- Screws under a glue valve, holds its seat and carries the dispensing tip.
- Datum: underside of the valve's chamber.
- Chamber: M10 × 1 thread, 13 deep; above it a 9 mm bore ends in a flat step at +15.5, around a 6 mm glue passage. An O-ring, 6 × 1.5, seals there.
- Plastic seat: 6.08 mm across, 4 long, upper face at −14; its foot, the lowest 0.7 mm, is at most 5.7 across. A 4 mm needle reaches it from above.
- Tip joint: male Luer cone to ISO 80369-7.
- Lock collar, a separate ring: 10 mm outside, 10.9 long, 8.03 bore in its upper 5 mm; its lower end stands 2.1 above the cone's end.
- Loads: glue at 5 bar, and 135 N from the needle.
- Length below the datum takes away vertical stroke: 38 mm at most.
- Unscrewed by hand tool for cleaning. 300 a year, plus spares.

Glue that cures in a thread locks it, so the seal sits ahead of the thread. The nozzle ends in an 8.8 mm nose at +14.35, which leaves 1.15 mm for the 1.5 mm O-ring, a squeeze of 23%.

Stainless 303 turns well and resists solvents. Thread, nose and seat bore come from one chucking, so the seat lines up with the needle; the Luer end follows in a second.

The bore is 6 mm, which leaves 1 mm round the needle, and the seat is pressed into it with 0.08 mm of interference. Below it a 2 mm outlet leads to the cone, which is 8 mm long with 6% taper and ends at −34. About 50 mm³ of glue stays in that outlet after each dose.

The weakest section under the needle's load is the thread's undercut, 8.5 mm outside the 6 mm bore. Needle and glue together pull with 167 N, or 6 MPa. Flats 12 mm across take a spanner, and an 8.07 mm neck takes the collar as a press fit.

CAD program (FreeCAD, mm):

```python
"""Nozzle. Holds the needle's seat, and ends in a male Luer cone for the dispensing tip."""

import FreeCAD as App
import Part
from FreeCAD import Vector


def both(size):
    return (-size, size)


VALVE_W = 28
SEAT_Z = -14
SEAT_H = 4
NOZZLE_BORE_D = 6
OUTLET_D = 2
NOZZLE_D, NOZZLE_FLATS, FLATS_TOP, NOZZLE_STEP, NOZZLE_TIP, COLLAR_D = 14, 12, -6, -21, -34, 10
NOZZLE_THREAD_TOP = 12
NOZZLE_TOP = 14.35
NOSE_D = 8.8
LUER_TIP = 3.97
LUER_L = 8
COLLAR_SEAT = 8.03


def block(xs, ys, zs):
    size = [abs(b - a) for a, b in (xs, ys, zs)]
    return Part.makeBox(*size, Vector(min(xs), min(ys), min(zs)))


def turned(profile):
    """A profile of (diameter, z), revolved about z."""
    points = [Vector(d / 2, 0, z) for d, z in profile]
    half = Part.Face(Part.makePolygon(points + points[:1]))
    return half.revolve(Vector(0, 0, 0), Vector(0, 0, 1), 360)


CONE_TOP = NOZZLE_TIP + LUER_L
SEAT_LOW = SEAT_Z - SEAT_H
NOZZLE = [(LUER_TIP, NOZZLE_TIP), (LUER_TIP + 0.06 * LUER_L, CONE_TOP), (COLLAR_SEAT - 0.5, CONE_TOP), (COLLAR_SEAT + 0.04, CONE_TOP + 0.5), (COLLAR_SEAT + 0.04, NOZZLE_STEP),
          (COLLAR_D, NOZZLE_STEP), (NOZZLE_D, NOZZLE_STEP + 5), (NOZZLE_D, 0), (8.5, 0), (8.5, 2), (10, 2), (10, NOZZLE_THREAD_TOP - 0.6), (NOSE_D, NOZZLE_THREAD_TOP), (NOSE_D, NOZZLE_TOP)]
NOZZLE_BORE = [(NOZZLE_BORE_D, NOZZLE_TOP), (NOZZLE_BORE_D, SEAT_LOW + 0.6), (NOZZLE_BORE_D - 0.2, SEAT_LOW + 0.6), (NOZZLE_BORE_D - 0.2, SEAT_LOW), (OUTLET_D, SEAT_LOW), (OUTLET_D, NOZZLE_TIP)]


def spanner_flats(shape, width, low, high):
    for s in both(1):
        shape = shape.cut(block((s * width / 2, s * VALVE_W), both(VALVE_W), (low, high)))
    return shape


nozzle = turned(NOZZLE + NOZZLE_BORE)
nozzle = spanner_flats(nozzle, NOZZLE_FLATS, NOZZLE_STEP, FLATS_TOP)

result = nozzle
Part.show(result)
```
